We need the link between a drone's arm tube and the seat of its motor. It must come off the tube on site, and it stays in the seat for good. All positions are from its inner end, along the tube's axis.

The 18 mm tube with its end plug enters 60 mm. M4 cone-point screws, 8 mm long, must meet seats in the tube's top at 15, 32 and 49 mm. The motor seat has a 32.2 mm recess whose floor is at 151 mm, then a 29 mm bore to 161 mm. At 156 mm a 3 mm pin from above sets the angle, and an M3 screw comes up from below.

Three motor leads, each 2.6 mm thick, rise from a plug under the arm. They have to enter from below through an insulating bush and run on into the seat. The rotor axis is at 178 mm, with 61 N up and 2 N m about the vertical. 144 a year.

Everything but the cross holes is round and on one axis, so the sleeve is turned from 6061 bar, then drilled and tapped.

It is 32 mm outside, to fill the seat's recess. Behind a shoulder at 151 mm follows a spigot of 28.95 mm, 10 mm long, which leaves a thin gap for adhesive. Pin and screw holes cross it at 156 mm.

The tube's socket is bored 18.1 mm and 60 mm deep. That leaves 6.95 mm of wall, enough thread for the three M4 screws. A 2 mm web with a 14 mm hole closes the socket and stops the plug.

Beyond the web the bore opens to 25 mm for the leads. They come in through a 14 mm hole in the underside at 74 mm, close behind the web, which gives them the longest run in which to bend. Strength isn't critical there: 61 N × 104 mm on about 2,000 mm³ is 3 MPa before the hole is allowed for.

CAD program (FreeCAD, mm):

```python
"""Sleeve. Along x from its inner end. The spigot slides into the seat, where it is pinned upright and bonded."""

import FreeCAD as App
import Part
from FreeCAD import Vector

MOTOR_R = 670
LEAD_IN = 0.5
PIN_PLAY = 0.02
TUBE_D = 18
BOND_GAP = 0.1
SLEEVE_R, SLEEVE_D = 492, 32
SLEEVE_SCREWS = (15, 32, 49)
SLEEVE_SOCKET, SLEEVE_WEB, SLEEVE_WAY, SLEEVE_BORE = 60, 2, 14, 25
SPIGOT_D = 29
SPIGOT_PLAY = 0.05
LOCK_HOLE = 3.2
SEAT_PIN_D = 3
EXIT_X = 74
EXIT_D = 14
SEAT_BOSS = 17
SEAT_SHOULDER = 27
LOCK_X = -(SEAT_BOSS + SEAT_SHOULDER) / 2
SLEEVE_L = MOTOR_R - SEAT_SHOULDER - SLEEVE_R
SPIGOT_L = SEAT_SHOULDER - SEAT_BOSS
LOW, HIGH = Vector(0, 0, 1), Vector(0, 0, -1)


def revolved(half_section):
    """A round body about z from its half section: (radius, z), or (radius, z, chamfer) at a broken corner."""
    corners = [Vector(p[0], 0, p[1]) for p in half_section]
    points = []
    for i, p in enumerate(half_section):
        if len(p) == 3:
            for neighbour in (corners[i - 1], corners[(i + 1) % len(corners)]):
                points.append(corners[i] + (neighbour - corners[i]).normalize() * p[2])
        else:
            points.append(corners[i])
    section = Part.Face(Part.makePolygon(points + points[:1]))
    return section.revolve(Vector(0, 0, 0), Vector(0, 0, 1), 360)


end, web = SLEEVE_L + SPIGOT_L, SLEEVE_SOCKET + SLEEVE_WEB
socket, spigot = (TUBE_D + BOND_GAP) / 2, (SPIGOT_D - SPIGOT_PLAY) / 2
sleeve = revolved([(socket, 0, LEAD_IN), (SLEEVE_D / 2, 0, 2 * LEAD_IN), (SLEEVE_D / 2, SLEEVE_L), (spigot, SLEEVE_L),
                   (spigot, end, LEAD_IN), (SLEEVE_BORE / 2, end, LEAD_IN), (SLEEVE_BORE / 2, web), (SLEEVE_WAY / 2, web),
                   (SLEEVE_WAY / 2, SLEEVE_SOCKET), (socket, SLEEVE_SOCKET)])
sleeve.rotate(Vector(0, 0, 0), Vector(0, 1, 0), 90)

holes = [Part.makeCylinder(4 / 2, SLEEVE_D, Vector(x, 0, 0), LOW) for x in SLEEVE_SCREWS]
lock = Vector(MOTOR_R + LOCK_X - SLEEVE_R, 0, 0)
holes.append(Part.makeCylinder(LOCK_HOLE / 2, SLEEVE_D, lock, HIGH))
holes.append(Part.makeCylinder((SEAT_PIN_D + PIN_PLAY) / 2, SLEEVE_D, lock, LOW))
holes.append(Part.makeCylinder(EXIT_D / 2, SLEEVE_D, Vector(EXIT_X, 0, 0), HIGH))

result = sleeve.cut(holes)
Part.show(result)
```
